A hinged lid must guard a motor relay's current dial, keep dial and trip flag readable, and take a 1 mm seal wire. In mm, from the hinge axis and the relay's middle:
- Hinge: two 1.5 bars at x 7 and -6.6, with flats 1.1 apart, turned so that the lid can go on at 110°. Normal opening is 95°.
- Roof: 1.7 above the axis. It steps up by 1 from 11.6 behind, left of x 1.5, and from 9.2 behind, left of x -18.7. Round each button a well, from 11.6 behind, breaks the step and drops to 0.4 above the axis.
- Dial: 11.6 across, x 12.5, 8.7 behind, just below the roof. Trip flag's window: x 2.4 to 4.9, 6 to 8.5 behind.
- Catch window: x 3.1 to 6.6, in a wall 19.4 behind, 1.6 to 3.6 below the axis.
- Seal lug: face 17.7 behind; 1.6 hole at x 8.8, 4.1 above.
- Reset button: axis x -14, 14.4 behind. Lock its turn through a 1.2 groove ending 1.5 from that axis.
- Stop button: starts 11.4 behind, left of x -1.85; keep it free.
- Label: tongue 14.8 x 1.2 with a 0.45 barb, x -2.5, 2.4 behind.

-20 to 55 °C. 200,000 a year.

Polycarbonate is clear and tough enough for a catch that is opened by hand; injection moulding forms lid, hinge and catch in one piece.

- **Hinge.** Each fork has a 1.6 mm bore with a 1 mm mouth. It snaps over the bars' flats at 110°, so the lid stays on through its normal 95°.
- **Catch.** A 1.15 mm arm hooks 0.4 mm into the window. Its root is raised 1.8 mm above the plate, which makes the arm 6.8 mm long. The hook swings about the hinge, so the arm must bend 0.5 mm to pass the wall: 1.5 x 1.15 x 0.5 / 6.8² = 1.9% strain. Hung from the plate's underside it would be 3.8 mm long, at 6%. A slope on the hook lets a finger lift the lid.
- **Seal.** An eye with a 2 mm hole stands 0.3 mm from the fixed lug.
- **Reset lock.** A 0.9 mm nib enters the button's groove.
- **Label.** A slit behind the label's slot leaves a 1.5 mm bar that springs over the barb.

The 1.2 mm plate is cut away round the stop button and the roof's raised part.

The model, in build123d:

```python
"""Clear cover, shut. x runs right from the relay's middle, y back and z up; the hinge axis lies at y 0.9, z 94.6."""

from build123d import *

PLAY = 0.1
HALF = 22.3
TOP = 96.3
RESET_X = -14
NIB_W, NIB_Y = 0.9, 13.6
HINGE_Y, HINGE_Z, HINGE_D, EAR_X, COVER_Z, COVER_T = 0.9, 94.6, 1.5, (7, -6.6), 96.4, 1.2
EYE_X = 8.8
EYE_Z = 98.7
LABEL_X = -2.5
LABEL_Y = 3.9
CATCH_X, CATCH_Y, CATCH_GAP, CATCH_ROOT, CATCH_Z = (3.4, 6.3), 19.05, 18, 99.4, 93


def poly(*corners):
    """A closed outline; a third number is that corner's radius."""
    with BuildSketch() as sketch:
        with BuildLine():
            Polyline([c[:2] for c in corners], close=True)
        make_face()
        for u, v, radius in (c for c in corners if len(c) == 3 and c[2]):
            fillet(sketch.vertices().sort_by_distance((u, v))[0], radius)
    return sketch.face()


def rect(u0, u1, v0, v1, radius=0):
    return poly((u0, v0, radius), (u1, v0, radius), (u1, v1, radius), (u0, v1, radius))


def disc(u, v, diameter):
    with BuildSketch() as sketch:
        with Locations((u, v)):
            Circle(diameter / 2)
    return sketch.face()


def pad(axis, start, end, outline, taper=0, within=None, mode=Mode.ADD):
    """Extrudes an outline, given in the other two axes; taper narrows it toward its end."""
    plane = {"x": Plane.YZ.offset(start), "y": Plane.XZ.offset(-start), "z": Plane.XY.offset(start)}[axis]
    way = Vector(*[(end - start) * (axis == name) for name in "xyz"])
    with BuildPart(mode=Mode.PRIVATE) as feature:
        with BuildSketch(plane):
            add(outline)
        extrude(amount=way.length, dir=way.normalized())
        if taper:
            walls = [f for f in feature.faces() if abs(f.normal_at().dot(way)) < 1e-6]
            draft(walls, Plane(plane.origin, z_dir=way), taper)
        if within:
            add(within, mode=Mode.INTERSECT)
    if mode != Mode.PRIVATE:
        add(feature.part, mode=mode)
    return feature.part


def cut(axis, start, end, outline, taper=0, within=None):
    pad(axis, start, end, outline, taper, within, Mode.SUBTRACT)


def label_hook(play):
    front, back, top = LABEL_Y - 1.2, LABEL_Y + play, COVER_Z + COVER_T
    ledge = top - 0.7 + play
    return poly((front, top), (back, top), (back, ledge), (back + 0.45, ledge), (back + 0.45, COVER_Z, 0 if play else 0.4), (front, COVER_Z))


top, edge = COVER_Z + COVER_T, HALF - PLAY
with BuildPart() as cover:
    pad("z", COVER_Z, top, poly((-13.3, 0, 1), (edge, 0, 1.2), (edge, 20.8, 0.6), (17.2, 20.8), (17.2, 18.3), (6.3, 18.3), (6.3, 20.8),
                                (3.4, 20.8), (3.4, 18.3), (1.8, 18.3), (1.8, 12.2, 0.6), (-18.4, 12.2), (-18.4, 10.3), (-13.3, 10.3, 1)))
    pad("z", COVER_Z, top + 0.6, rect(RESET_X - NIB_W / 2, RESET_X + NIB_W / 2, 11, NIB_Y, 0.2))  # nib that locks the reset button's turn
    cut("z", top, top - 0.2, rect(11.6, 21, 14.8, 17.2))
    pad("x", 8.3, 21, poly((0, top - 0.5), (0, top + 0.8, 0.7), (3.3, top + 0.8, 0.7), (3.3, top - 0.5)))  # rounded bar along the front edge
    pad("z", top, top + 0.9, rect(17.2, edge, 18.3, 20.8, 0.6))  # finger lift
    pad("z", COVER_Z, TOP, rect(17.5, 20, 18.5, 20))
    pad("z", top, 100.3, rect(*CATCH_X, 16.5, 20.8, 0.3))
    cut("z", COVER_Z, CATCH_ROOT, rect(CATCH_X[0] - 1, CATCH_X[1], CATCH_GAP, 21))
    pad("x", *CATCH_X, poly((CATCH_Y, CATCH_ROOT), (CATCH_Y + 1.15, CATCH_ROOT), *[(CATCH_Y + y, CATCH_Z - z) for y, z in (
        (1.15, -0.05), (1.65, 0.35), (1.65, 0.55), (1, 1.7), (0, 1.7))]))  # spring catch
    pad("y", 16.5, 18.3, poly((6, top), (11.3, top), (11.25, 100.8, 2), (6.05, 100.8, 1)))  # sealing eye
    cut("y", 18.3, 16.5, disc(EYE_X, EYE_Z, 2))
    for x in EAR_X:  # forks that snap over the hinge bars
        pad("x", x - 1, x + 1, poly((-0.9, top, 0.5), (-0.9, 93.2, 0.8), (2.7, 93.2, 0.8), (2.7, top)))
        cut("x", x - 1, x + 1, disc(HINGE_Y, HINGE_Z, HINGE_D + PLAY))
        cut("x", x - 1, x + 1, rect(HINGE_Y - 0.5, HINGE_Y + 0.5, 93, HINGE_Z))
    # the label's slot has a springy side
    cut("z", COVER_Z, top, rect(LABEL_X - 7.5, LABEL_X + 7.5, LABEL_Y - 1.2, LABEL_Y + PLAY))
    cut("x", LABEL_X - 1.7, LABEL_X + 1.7, label_hook(PLAY))
    cut("z", COVER_Z, top, rect(LABEL_X - 7.5, LABEL_X + 7.5, LABEL_Y + 1.6, LABEL_Y + 2.6))

result = cover.part
```
